Design the top cover of a palm-sized quadcopter. It carries the brand colour, which changes by season, and passes a finger's press to the power switch.

Datum: centre of the motor square, ground at z = 0, nose toward -y. The cover sits on a rim of egg-shaped plan, y = -39 to 13.5 and 28.4 mm wide. The seat is arched across at 31 mm radius; on the centreline it lies at z = 21.5 at y = -32, 25 at y = -2 and 24.2 at y = 8. A post at (0, -17.5) supports it at z = 24.2.

The deck below spans z = 17.05 to 18. It has three small openings, 1.7 x 3.2 mm, with outer edges at x = ±11.15 (y = -16) and at y = 11.55 (x = 0). A window in the deck, about 10 mm wide and clear from y = -8.4 to 4.6, bares the switch. The switch's plunger tops out at (0, -6.7, 17.5), travels 0.2 mm and needs 1.6 N.

Propellers sweep 22.6 mm round (±30, ±30), down to z = 24.5. Yearly need: 200,000.

Colour that changes by season points to a moulding coloured right through, so this is red ABS, injection moulded as a 1 mm shell that follows the arched seat. Its highest point, z = 26, is on the centreline, outside the propellers' sweep.

The button is part of the shell: a 6.2 mm disc on a 3.2 mm neck, freed by a 0.5 mm slot. A 1.6 mm stem under it ends 0.1 mm above the plunger, so the switch is not held down at rest. About 0.3 mm of movement closes the switch; over the 6.4 mm from root to stem that strains the root by 1.5 x 1 x 0.3 / 6.4² = 1.1%.

Three hooks, 3 mm wide with 0.4 mm barbs, drop through the deck's openings and catch under it with 0.12 mm of play. No screw shows. The top edge is rounded at 0.45 mm. Each flank has a shallow crease, and the button a sunken ring and bar.

The part in CadQuery (millimetres):

```python
"""Canopy."""

import math
import cadquery as cq

WALL = 0.95
DRAFT = 1
PLAY = 0.1
LATCH_PLAY = 0.12
ROOF = 18
CANOPY_PLAN = [(0, -39), (4.5, -38.4), (8.9, -36.7), (11.4, -34.4), (13, -31.5), (13.8, -28.3), (14.1, -24.5), (14.2, -20), (14, -16.8), (13.3, -14.5), (11.9, -12.6),
               (10.2, -10.9), (9.2, -9.5), (8.7, -7.5), (8.1, -4), (7.4, 0.5), (6.8, 5.5), (6.3, 9.8), (5.9, 12), (4.8, 13.2), (2.8, 13.5), (0, 13.5)]
CANOPY_PLAN_Z, TURRET_FOOT = 21, 13.5
CROWN = [(-42, 18.9), (-32, 22.5), (-22, 24.7), (-12, 25.8), (-2, 26), (8, 25.2), (18, 23.5)]
CROWN_R = 32
CANOPY_T = 1
CANOPY_EDGE = 0.45
CREASE, CREASE_W, CREASE_DEPTH = [(9, -37.6), (12.6, -25.8), (14.3, -14)], 0.35, 0.15
BUTTON_Y, BUTTON_D, BUTTON_SLOT, BUTTON_NECK, BUTTON_ROOT = -6.7, 6.2, 0.5, 3.2, -0.3
SIGN_R, SIGN_W, SIGN_SPAN = 2, 0.6, 250    # the open ring and the bar sunk into the button
STEM_D = 1.6
HOOK_X, HOOK_Y, TAIL_HOOK_Y = 11.1, -16, 11.5    # outer faces of the hooks
HOOK_W, HOOK_T, HOOK_BARB, HOOK_TIP, HOOK_ROOT = 3, 1.12, 0.4, 1.3, 20.8
BOARD_T = 0.8
BOARD_Z = 14.7
BOARD_TOP = BOARD_Z + BOARD_T
SWITCH_H = 1.4
PLUNGER_H = 0.6


def slope(height, angle=DRAFT):
    return height * math.tan(math.radians(angle))


def post(d, z0, z1, angle=DRAFT):
    """A round boss of diameter d at its free end z1, thicker at its root z0."""
    profile = [(0, z0), (d / 2 + slope(abs(z1 - z0), angle), z0), (d / 2, z1), (0, z1)]
    return cq.Workplane("XZ").polyline(profile).close().revolve(360, (0, 0, 0), (0, 1, 0))


def normals(plan):
    """Outward normals of a half plan."""
    ring = [(-plan[1][0], plan[1][1]), *plan, (-plan[-2][0], plan[-2][1])]
    ways = [(cq.Vector(b) - cq.Vector(a)).normalized() + (cq.Vector(c) - cq.Vector(b)).normalized() for a, b, c in zip(ring, ring[1:], ring[2:])]
    return [cq.Vector(way.y, -way.x, 0).normalized() for way in ways]


def contour(plan, points):
    """A smooth closed level line through the moved points of a half plan."""
    run = [0.0]
    for a, b in zip(plan, plan[1:]):
        run.append(run[-1] + math.dist(a, b))
    right = cq.Edge.makeSpline(points, tangents=[cq.Vector(1, 0, 0), cq.Vector(-1, 0, 0)], parameters=run, scale=False)
    return cq.Wire.assembleEdges([right, right.mirror("YZ")])


def canopy_prism(z0, inset0, inset1, z1=28):
    levels = [contour(CANOPY_PLAN, [cq.Vector(x, y, z) - normal * inset for (x, y), normal in zip(CANOPY_PLAN, normals(CANOPY_PLAN))]) for z, inset in ((z0, inset0), (z1, inset1))]
    return cq.Solid.makeLoft(levels, True)


def turret():
    """The canopy's outline, carried down into the hull."""
    return canopy_prism(TURRET_FOOT, -slope(CANOPY_PLAN_Z - TURRET_FOOT), slope(28 - CANOPY_PLAN_Z))


def above_crown(depth=0):
    """All that lies over the canopy's crown, lowered by depth."""
    half, radius, rows = 17, CROWN_R - depth, []
    for y, z in CROWN:
        edge = z - CROWN_R + math.sqrt(radius ** 2 - half ** 2)
        arc = cq.Edge.makeThreePointArc(cq.Vector(-half, y, edge), cq.Vector(0, y, z - depth), cq.Vector(half, y, edge))
        corners = [cq.Vector(half, y, edge), cq.Vector(half, y, 32), cq.Vector(-half, y, 32), cq.Vector(-half, y, edge)]
        rows.append(cq.Wire.assembleEdges([arc, *(cq.Edge.makeLine(a, b) for a, b in zip(corners, corners[1:]))]))
    return cq.Solid.makeLoft(rows)


def hook_places():
    """The canopy's three hooks, with x pointing the way of the barb."""
    return [((HOOK_X, HOOK_Y, 0), 0), ((-HOOK_X, HOOK_Y, 0), 180), ((0, TAIL_HOOK_Y, 0), 90)]


def button_slot():
    x = (BUTTON_NECK + BUTTON_SLOT) / 2
    y = BUTTON_Y + math.sqrt((BUTTON_D / 2 + BUTTON_SLOT / 2) ** 2 - x ** 2) + 0.1
    return (
        cq.Sketch()
        .push([(0, BUTTON_Y)])
        .circle(BUTTON_D / 2 + BUTTON_SLOT)
        .circle(BUTTON_D / 2, mode="s")
        .reset()
        .push([(0, (BUTTON_Y + BUTTON_ROOT) / 2)])
        .rect(BUTTON_NECK, BUTTON_ROOT - BUTTON_Y, mode="s")
        .reset()
        .push([(-x, (y + BUTTON_ROOT) / 2), (x, (y + BUTTON_ROOT) / 2)])
        .slot(BUTTON_ROOT - y, BUTTON_SLOT, 90)
        .reset()
        .clean()
    )


def hook():
    """Hangs from the canopy and catches under the deck."""
    catch = ROOF - WALL - LATCH_PLAY
    profile = [(-HOOK_T - 0.1, 27), (-HOOK_T, catch - HOOK_TIP), (-0.3, catch - HOOK_TIP), (HOOK_BARB, catch - 0.25), (HOOK_BARB, catch), (0, catch), (0, HOOK_ROOT), (HOOK_BARB + 0.02, HOOK_ROOT), (HOOK_BARB + 0.08, 27)]
    height = 27 - (catch - HOOK_TIP)
    inset = slope(height, 0.6)
    sides = (
        cq.Workplane("XY", origin=(0, 0, 27))
        .rect(6, HOOK_W + 0.2)
        .workplane(offset=-height)
        .rect(6 - 2 * inset, HOOK_W + 0.2 - 2 * inset)
        .loft(ruled=True)
    )
    return cq.Workplane("XZ").polyline(profile).close().extrude(2, both=True).intersect(sides)


def arc_slot(points, width):
    """A round-ended band along the arc through three points, from z 15 to 28."""
    arc = cq.Edge.makeThreePointArc(*(cq.Vector(x, y, 0) for x, y in points))
    centre, half = arc.arcCenter(), width / 2
    spokes = [(cq.Vector(x, y, 0) - centre).normalized() for x, y in points]
    outer = [centre + spoke * (arc.radius() + half) for spoke in spokes]
    inner = [centre + spoke * (arc.radius() - half) for spoke in spokes]
    first = arc.startPoint() - arc.tangentAt(0) * half
    last = arc.endPoint() + arc.tangentAt(1) * half
    return (
        cq.Workplane("XY", origin=(0, 0, 15))
        .moveTo(outer[0].x, outer[0].y)
        .threePointArc(outer[1], outer[2])
        .threePointArc(last, inner[2])
        .threePointArc(inner[1], inner[0])
        .threePointArc(first, outer[0])
        .close()
        .extrude(13)
    )


canopy = (
    cq.Workplane(obj=turret())
    .cut(cq.Workplane(obj=above_crown()))
    .faces(">Z")
    .edges()
    .fillet(CANOPY_EDGE)
    .intersect(cq.Workplane(obj=above_crown(CANOPY_T)))
)

# Three hooks and the button's stem
pieces = [hook().rotate((0, 0, 0), (0, 0, 1), angle).translate(place) for place, angle in hook_places()]
pieces.append(post(STEM_D, 27, BOARD_TOP + SWITCH_H + PLUNGER_H + PLAY).translate((0, BUTTON_Y, 0)))
for piece in pieces:
    canopy = canopy.union(piece.cut(cq.Workplane(obj=above_crown(CANOPY_T / 2))))

# A crease down each side, the ring that closes the button's outline, and the relief on its face
crease = arc_slot(CREASE, CREASE_W)
ring = (
    cq.Workplane("XY", origin=(0, BUTTON_Y, 15))
    .circle(BUTTON_D / 2 + BUTTON_SLOT - 0.1)
    .circle(BUTTON_D / 2 + 0.1)
    .extrude(13)
)
sign_angles = [math.radians(90 + turn) for turn in (-SIGN_SPAN / 2, 0, SIGN_SPAN / 2)]
sign = arc_slot([(SIGN_R * math.cos(a), BUTTON_Y + SIGN_R * math.sin(a)) for a in sign_angles], SIGN_W)
bar = (
    cq.Workplane("XY", origin=(0, BUTTON_Y - SIGN_R / 2, 15))
    .slot2D(SIGN_R + SIGN_W, SIGN_W, 90)
    .extrude(13)
)
for line in (crease, crease.mirror("YZ"), ring, sign, bar):
    canopy = canopy.cut(line.intersect(cq.Workplane(obj=above_crown(CREASE_DEPTH))))

# The button is a tongue
canopy = canopy.cut(cq.Workplane("XY", origin=(0, 0, 22)).placeSketch(button_slot()).extrude(6))

result = canopy
```
